- Upright rear wall of a robot's turning frame; it guides the slide that raises the arm.
- Datum: top of the turntable, on the frame's middle plane. The plate stands on the turntable, flush with its rear edge. The turntable's rear corners are cut off by 32 mm, which leaves that edge 250 mm either side; the side plates' rear edges slope to match, up to 45 mm.
- Side plates: inner faces 274 mm either side. Decks close the top, their undersides at 752 mm on the near side and 742 on the far side.
- Two profile rails on its front, centred 205 mm either side: 34 wide, 710 long, middle at 372 mm, eight M8 threads at 80 mm pitch in their undersides.
- The arm swings back through the plate, within 140 mm either side, from 230 mm up.
- Cables leave at floor level in a band about 60 mm wide.
- Two M12x1 overtravel switches screw through the plate on the far side: one 150 mm from the middle and 44 mm up, the other 252 mm out and 699 mm up.
- A terminal box sits on the back of the far leg, on two M6 screws: one 173 mm out and 602 mm up, the other 217 mm out and 462 mm up.
- Peak load: 15 kN square to the plate, shared by four guide blocks.
- The rails must be parallel after welding; the frame's front is open for machining.
- 150 a year.

The arm needs a gap where a wall would be stiffest, so the plate becomes two legs on a common foot. A 290 mm slot starts 207 mm up and leaves each leg 129 mm wide, with the rail near its middle and the side plate welded along its edge. I use 20 mm S355: four blocks share the 15 kN, just under 4 kN each on average.

The profile is laser-cut. The rail seats, 35 mm wide and 2 deep, are milled in one set-up after welding, which makes them parallel. A cutter can't run up to the turntable or a deck, so each seat ends in a 43 mm wide notch. The seats are 630 mm long and hold all eight screws; the rail ends overhang the notches. The extra millimetre of width lets each rail be pushed against one flank.

The rails are tapped from below, so 9 mm holes take their screws from behind. A 140 by 80 mm opening at the foot passes the cables.

The model, in CadQuery:

```python
"""Rear plate. Its x runs across the robot, to the far side, and its y is the height above the robot's floor.
The turntable's top, the datum, lies at y = FLOOR_Z = 318. The front face is z = 0; the arm leans back between the legs.
"""

import cadquery as cq
from math import cos, radians, sin

BOTH = (1, -1)  # far side, near side
CLEAR = {3: 3.4, 4: 4.5, 5: 5.5, 6: 6.6, 8: 9, 10: 11, 12: 13.5, 16: 17.5, 20: 22}


def row(pitch, count, middle=0.0):
    """Places evenly spaced about a middle."""
    return [middle + pitch * (k - (count - 1) / 2) for k in range(count)]


AB, CE = 240, 300  # pin spacings in the arm's linkage; they place A, its pin on the lift slide
LEAN, RISE = 7.5, 4.5  # uprights from plumb, forearm from level
D_Z = 775
A_Z = D_Z - CE * sin(radians(RISE)) - AB * cos(radians(LEAN))
LIFT_RANGE = (-45, 315)
BASE_T = 20
DECK_T = 10
FOOT_Z = BASE_T + DECK_T
FOOT_T = 25
SHELL_Z = FOOT_Z + FOOT_T
SHELL_H = 152
TOP_Z = SHELL_Z + SHELL_H
TOP_T = 25
SEAT = 2
TOOLING_D = 5.5  # holes that hold a plate on the mill
RING_Z = TOP_Z + TOP_T - SEAT
RING_H = 70
TABLE_Z, TABLE_T = RING_Z + RING_H - SEAT, 20
FLOOR_Z = TABLE_Z + TABLE_T
TOWER_OUT = 274
SIDE_T = 8
REAR_T = 20
REAR_SLOT_Z = 525
TABLE_CORNER = 32
DRIVE_T, FAR_DECK_T, TOWER_Z = 15, 25, 1085
RAIL_W = 34
RAIL_PITCH = 80
LIFT_RAIL_Y = 205
LIFT_RAIL_Z = 690
LIFT_RAIL_HOLES = row(RAIL_PITCH, 8)
LIFT_SEAT_Z, RUN_OUT_W = (374, 1004), 43  # the seats run out into notches, at least 56 mm short of turntable and decks: room for a 100 mm quill
SEAT_PLAY = 1  # in the width of a rail's seat; each rail is pushed against one flank
LIFT_Z = (-105, 186)
OVERTRAVEL = 2  # past its range a slide's edge trips a switch, which takes the drive's push off the buffer
LIFT_SWITCHES = [(y, round(A_Z + edge + end + s * OVERTRAVEL)) for y, edge, end, s in zip((150, 252), LIFT_Z, LIFT_RANGE, (-1, 1))]
SLOT_Y = 145
JUNCTION = (195, 850)
JUNCTION_SCREWS = [(-s * 22, s * 70) for s in BOTH]


def moved(points, by):
    return [(x + by[0], y + by[1]) for x, y in points]


LIFT_RAIL_BOLTS = [(s * LIFT_RAIL_Y, LIFT_RAIL_Z + z) for s in BOTH for z in LIFT_RAIL_HOLES]
LIFT_RAIL_SEATS = [s * LIFT_RAIL_Y + SEAT_PLAY / 2 for s in BOTH]
REAR_TOOLING = [(s * 120, FLOOR_Z + 60) for s in BOTH] + [(s * 255, z) for s in BOTH for z in (640, 960)]


def window(x, y, width, height, r):
    """A round-cornered cutter through the plate, centred on x, y."""
    return cq.Workplane("XY", origin=(x, y, 0)).rect(width, height).extrude(REAR_T).edges("|Z").fillet(r)


top, toe = TOWER_Z - DRIVE_T, TOWER_OUT + SIDE_T - TABLE_CORNER
far_top = TOWER_Z - FAR_DECK_T  # the far deck is thicker than the drive's
part = (
    cq.Workplane("XY")
    .polyline([
        (-toe, FLOOR_Z), (toe, FLOOR_Z), (TOWER_OUT, FLOOR_Z + 45), (TOWER_OUT, far_top),
        (0, far_top), (0, top), (-TOWER_OUT, top), (-TOWER_OUT, FLOOR_Z + 45),
    ])
    .close()
    .extrude(REAR_T)
    .cut(window(0, top, 2 * SLOT_Y, 2 * (top - REAR_SLOT_Z), 40))
    .cut(window(0, FLOOR_Z, 140, 160, 25))  # cables pass here
)
for z, side in zip(LIFT_SEAT_Z, (-1, 1)):
    for x in LIFT_RAIL_SEATS:
        part = part.cut(window(x, z + side * 50, RUN_OUT_W, 100, 3))

for points, d in (
    (LIFT_RAIL_BOLTS, CLEAR[8]),
    (LIFT_SWITCHES, 12),
    (moved(JUNCTION_SCREWS, JUNCTION), 6),
    (REAR_TOOLING, TOOLING_D),
):
    part = part.cut(cq.Workplane("XY").pushPoints(points).circle(d / 2).extrude(REAR_T))

# Shallow seats along y, right across the front face
seats = (
    cq.Workplane("XY")
    .pushPoints([(x, 0) for x in LIFT_RAIL_SEATS])
    .rect(RAIL_W + SEAT_PLAY, 4000)
    .extrude(SEAT)
)

result = part.cut(seats)
```
